- What it does: carries the loop of a ski rope on top of a tow post and turns with it, so that the rope doesn't chafe.
- Datum: the flange it stands on, flat out to 33 mm across and then falling away to a 42 mm rim.
- It turns on a fixed, smooth stainless journal, 18 mm across.
- A cap of the same shape closes the space 34 mm above the datum.
- Rope: 8 mm, pulling up to 2,000 N sideways and swinging 45 degrees each way.
- Lives in water and sun, with no grease.
- Yearly need: 2,000.

Running wet and dry on stainless without grease calls for a plastic that slides well, so I use PA6 nylon in a UV-stabilised grade. It swells in water. The bore is therefore 18.3 mm on the 18 mm journal, and the height is 33 mm in a 34 mm space.

If the load passes straight through under an 8 mm rope, the bore sees 2,000 / (18 × 8) = 14 MPa, which nylon bears.

The ends are 33 mm across to match the flat faces. Between 3 mm lips runs a groove 27 mm wide with a 23 mm waist and 5 mm corner radii, larger than the rope's own 4 mm. The metal rims carry on where the lips end, so the rope lies 9.5 mm deep in all.

Turning from rod suits 2,000 a year and leaves no mould seam under the rope.

CAD program (FreeCAD, mm):

```python
"""Spool."""

import math

import FreeCAD as App
import Part
from FreeCAD import Vector

EDGE = 1                                        # the bore's two ends are chamfered by half of this
JOURNAL_H = 34
SPOOL_D, WAIST_D, SPOOL_LIP = 33, 23, 3
SPOOL_BORE, END_PLAY = 18.3, 1                  # room for the nylon to swell
SPOOL_H = JOURNAL_H - END_PLAY

spool_r, waist_r, bore_r = SPOOL_D / 2, WAIST_D / 2, SPOOL_BORE / 2
chamfer = EDGE / 2
round_r = spool_r - waist_r                     # from the waist out to each lip
round_z = SPOOL_LIP + round_r
mid = round_r * math.sqrt(0.5)

lower_round = Part.Arc(
    Vector(spool_r, 0, SPOOL_LIP),
    Vector(spool_r - mid, 0, round_z - mid),
    Vector(waist_r, 0, round_z),
)
upper_round = Part.Arc(
    Vector(waist_r, 0, SPOOL_H - round_z),
    Vector(spool_r - mid, 0, SPOOL_H - round_z + mid),
    Vector(spool_r, 0, SPOOL_H - SPOOL_LIP),
)
lower_lip = Part.makePolygon([
    Vector(bore_r + chamfer, 0, 0),
    Vector(spool_r, 0, 0),
    Vector(spool_r, 0, SPOOL_LIP),
])
waist = Part.makePolygon([
    Vector(waist_r, 0, round_z),
    Vector(waist_r, 0, SPOOL_H - round_z),
])
upper_lip_and_bore = Part.makePolygon([
    Vector(spool_r, 0, SPOOL_H - SPOOL_LIP),
    Vector(spool_r, 0, SPOOL_H),
    Vector(bore_r + chamfer, 0, SPOOL_H),
    Vector(bore_r, 0, SPOOL_H - chamfer),
    Vector(bore_r, 0, chamfer),
    Vector(bore_r + chamfer, 0, 0),
])

profile = Part.Wire(
    lower_lip.Edges
    + [lower_round.toShape()]
    + waist.Edges
    + [upper_round.toShape()]
    + upper_lip_and_bore.Edges
)
spool = Part.Face(profile).revolve(Vector(0, 0, 0), Vector(0, 0, 1), 360)

result = spool
Part.show(result)
```
